A carrying handle on a small survey boat is held down by two M6 screws 100 mm apart, and this part gives them something to screw into beneath the deck. The deck is 3 mm plastic, and the screw tips reach 9 mm below its underside. One person may lift half of the 52 kg boat by a single handle, 260 N straight up. Salt water will stand round the screw heads, and none of it may follow the threads into the hull, which can't be opened later. We need 100 a year.

A lift pulls this plate up against the deck, so its job is to spread 260 N over thin plastic. A piece of flat bar 126 x 20 mm does that at 260 / 2,520 = 0.10 MPa. It also runs 13 mm past each screw.

The hull has to stay dry, so the holes are blind. The M6 thread is 10.5 mm deep, which leaves room beyond the 9 mm of screw. The tapping drill's point ends at 13.6 mm, so the bar is 15 mm thick and keeps 1.4 mm of metal under it.

I saw it from 6061-T6, tap it in a jig and anodise it against the damp, salty air. Nothing needs milling. It is glued to the deck, because nobody can hold it from below once the hull is closed.

CAD program (build123d, mm):

```python
"""Handle plate."""

import math
from build123d import *

HANDLE_PITCH = 100
HANDLE_PLATE, HANDLE_TAP = (126, 20, 15), 10.5  # tapped blind, so that no water follows the screws
TOP = (Align.CENTER, Align.CENTER, Align.MAX)


def tan(degrees):
    return math.tan(math.radians(degrees))


def bore(places, d, depth, proud=1):
    """Cuts a hole at each place, from proud above it to depth below."""
    add([place * Solid.make_cylinder(d / 2, depth + proud, Plane((0, 0, -depth))) for place in places], mode=Mode.SUBTRACT)


def drilled(places, d, depth):
    """Cuts a blind hole at each place, which ends in the drill's point."""
    add([place * turned((0, 1), (d / 2, 1), (d / 2, -depth), (0, -depth - d / 2 / tan(59))) for place in places], mode=Mode.SUBTRACT)


def tap_drill(d, depth):
    """Diameter and depth of the hole under a blind thread."""
    pitch = {5: 0.8, 6: 1}[d]
    return d - pitch, round(depth + 1.6 * pitch, 1)


def blind_thread(places, d, depth):
    bore(places, d, depth)
    drilled(places, *tap_drill(d, depth))


def turned(*points):
    """A body of revolution about z, from (radius, z) corners."""
    return Solid.revolve(Face(Wire.make_polygon([(r, 0, z) for r, z in points])), 360, Axis.Z)


with BuildPart() as plate:
    Box(*HANDLE_PLATE, align=TOP)
    blind_thread([Pos(way * HANDLE_PITCH / 2, 0) for way in (-1, 1)], 6, HANDLE_TAP)

result = plate.part
```
